A hand-turned cable reel runs in two bearings on a tube frame. This part holds the bearing on the side without wiring, and carries the reel's brake.

Datum: the reel's axis, with z = 0 on the inner face of the frame's plate and z positive into the frame.

- Plate: 3 mm thick, hole 26.2, four 4.5 mm holes at radius 20.5, at 45, 135, 225 and 315 degrees.
- Bearing 20 x 32 x 7, stainless, with a rubber seal on each side, at z 8.5 to 15.5. It must float axially on a wave spring, 31.5 across, that fills z 3.5 to 8.5.
- The shaft ends at z 7.5.
- Brake: seats at z 31.5, held by two M5 screws that reach 11.8 mm past that face, at radius 20.5, at 210 and 330 degrees. It floats on these screws by 0.35 mm, grips the shaft and passes on 20 N m.
- Frame tubes pass 30.5 from the axis.
- Reel and rod weigh 10 kg, shared by two bearings.
- Rain and grit outside.
- 400 a year.

The part must align a bearing with the plate and take the brake's torque, so I make it a closed cup, turned from aluminium 6061-T6. The closed end keeps rain off the bearing's outer side. Toward the reel the cup is open behind the brake, and there the bearing's own seal must keep water and grit out.

The bore is 32.02 mm, so the 32 mm bearing can slide on its spring. It runs 28 mm deep, from the brake's face to the spring's seat. A 25.94 mm pilot, 2.8 long, centres the cup in the plate and stays below its outer face.

The outside is 50 mm, which clears the tubes by 5.5 and puts the screw circle in the middle of the wall. The M4 threads keep about 2.5 mm of metal on each side, the M5 threads 2.

The brake is centred by the shaft and floats on its two screws, so a single M5 screw may meet it first and have to take all the torque, 20 / 0.0205 = 976 N. Its threads are 13.3 deep. The M4 holes lie only 15 degrees away, so I stop them at 11 mm of thread; the drilled ends then stay 2.7 mm apart in depth.

The model, in CadQuery:

```python
"""Far housing. Here z runs outward from the reel's middle: the plate's inner face is at z = 119.5, and the brief's z is 119.5 less this one."""

import math
import cadquery as cq

PITCH = {1.6: 0.35, 2: 0.4, 2.5: 0.45, 3: 0.5, 4: 0.7, 5: 0.8, 6: 1, 8: 1.25, 10: 1.5}  # ISO 261 coarse


def sin(angle):
    return math.sin(math.radians(angle))


def cos(angle):
    return math.cos(math.radians(angle))


def polar(radius, angle):
    return (radius * cos(angle), radius * sin(angle))


def ring_of(radius, count, start=0):
    return [polar(radius, start + k * 360 / count) for k in range(count)]


def section(points):
    """Half a turned piece, as (radius, z)."""
    return cq.Workplane("XZ").polyline(points).close()


def tapped(points, z, d, depth, up=1):
    """A blind thread, with three pitches of tap drill under it."""
    face = cq.Workplane("XY", origin=(0, 0, z)).pushPoints(points)
    core = face.circle((d - PITCH[d]) / 2).extrude(-up * (depth + 3 * PITCH[d]))
    thread = face.circle(d / 2).extrude(-up * depth)
    return thread.union(core)


BEARINGS = {"6802": (15, 17.9, 24, 5), "6804": (20, 23.8, 32, 7), "688": (8, 10.6, 16, 5), "MR128": (8, 9.1, 12, 2.5)}  # bore, inner ring, outside, width
TUBE = 19
SIDE = 110  # from the middle to each side tube
PLATE_T, PLATE_AT = 3, SIDE + TUBE / 2
HOUSING_D, HOUSING_SCREW_R, BEARING_AT, HUB_PILOT = 50, 20.5, 104, 26
HOUSING_SCREWS = ring_of(HOUSING_SCREW_R, 4, 45)
HOUSING_IN = 88
HOUSING_THREAD = 11
HUB_SPRING = (31.5, 26.5, 5)
BEARING_END, PILOT_R = BEARING_AT + BEARINGS["6804"][3], HUB_PILOT / 2 - 0.03
HOUSING_OUT = [(HOUSING_D / 2 - 0.5, HOUSING_IN), (HOUSING_D / 2, HOUSING_IN + 0.5), (HOUSING_D / 2, PLATE_AT - 0.5), (HOUSING_D / 2 - 0.5, PLATE_AT), (PILOT_R, PLATE_AT)]


def pilot_end(z):
    return [(PILOT_R, z - 0.5), (PILOT_R - 0.5, z)]


FAR_END = PLATE_AT + PLATE_T - 0.2
FAR_BORE = [(16.5, HOUSING_IN), (16.01, HOUSING_IN + 0.5), (16.01, BEARING_END + HUB_SPRING[2])]  # a 6804 floats in it on a wave spring, which takes up the frame's width
BRAKE_SCREWS, BRAKE_THREAD = [polar(HOUSING_SCREW_R, a) for a in (-30, 210)], 13.3  # one for each jaw

result = (
    section(HOUSING_OUT + pilot_end(FAR_END) + [(0, FAR_END), (0, FAR_BORE[-1][1])] + FAR_BORE[::-1])
    .revolve(360, (0, 0, 0), (0, 1, 0))
    .cut(tapped(HOUSING_SCREWS, PLATE_AT, 4, HOUSING_THREAD))
    .cut(tapped(BRAKE_SCREWS, HOUSING_IN, 5, BRAKE_THREAD, up=-1))
)
```
